A rod lock works by tipping a steel ring about one point near its edge. This part is that point. The datum is the ring's flat back.
- The ring has a blind hole for it, 2.5 mm across and 2.8 mm deep, 15 mm from the rod's axis. The hole's mouth is chamfered to 2.9 mm, and the ring's back ends 16.8 mm from the rod's axis.
- It bears on a flat hardened washer, parallel to the ring's back and 2.3 mm away when the ring is square. The washer reaches from 10 to 17.5 mm from the rod's axis.
- The load is 403 N from the rod plus 95 N from a spring, about 500 N, pressing ring and washer together.
- The ring tips by 1.2° under this load, and by up to 2.4° as it wears, and the contact must not run onto an edge.
- The part must stay in the ring when this is handled.
- Yearly need: 3,000.

A flat end would stand on its edge as soon as the ring tipped, so the head is crowned with a 16 mm radius. At 2.4° the contact moves 16 × sin 2.4° = 0.7 mm, well inside the head's 2 mm radius. At 500 N the crown presses on the washer with about 1.7 GPa by the Hertz formula for a ball on a flat. That calls for hardened steel, here 42CrMo4, turned from bar, hardened and blackened.

The head is 4 mm across and 2.3 mm high, and its outer edge lies 17 mm from the rod's axis, still on the washer. The load passes through the flat under the head into the ring: between the hole's chamfer and the ring's edge there is 5.7 mm², or about 88 MPa.

The shank therefore only locates. At 2.42 mm it leaves 0.04 mm all round for retaining compound, and its 2.5 mm length stays clear of the hole's bottom, so the head always seats.

The part in CadQuery (millimetres):

```python
"""Pivot. Crowned stud at the lock ring's lower edge; z = 0 is under its head."""

import math
import cadquery as cq

EDGE = 0.2  # broken edge
PIVOT_D = 2.5
PIVOT_L = 2.5
PIVOT_PLAY = 0.08  # for retaining compound; the head carries the load
PIVOT_HEAD_D, PIVOT_HEAD_H, PIVOT_CROWN = 4, 2.3, 16


def sag(r):
    """Rise of the crown at radius r."""
    return PIVOT_CROWN - math.sqrt(PIVOT_CROWN**2 - r**2)


head_r = PIVOT_HEAD_D / 2
shank_r = (PIVOT_D - PIVOT_PLAY) / 2

result = (
    cq.Workplane("XZ")
    .moveTo(0, -PIVOT_HEAD_H)
    .threePointArc(
        (head_r / 2, sag(head_r / 2) - PIVOT_HEAD_H),
        (head_r, sag(head_r) - PIVOT_HEAD_H),
    )
    .lineTo(head_r, 0)
    .lineTo(shank_r, 0)
    .lineTo(shank_r, PIVOT_L - EDGE)
    .lineTo(shank_r - EDGE, PIVOT_L)
    .lineTo(0, PIVOT_L)
    .close()
    .revolve(360, (0, 0, 0), (0, 1, 0))
)
```
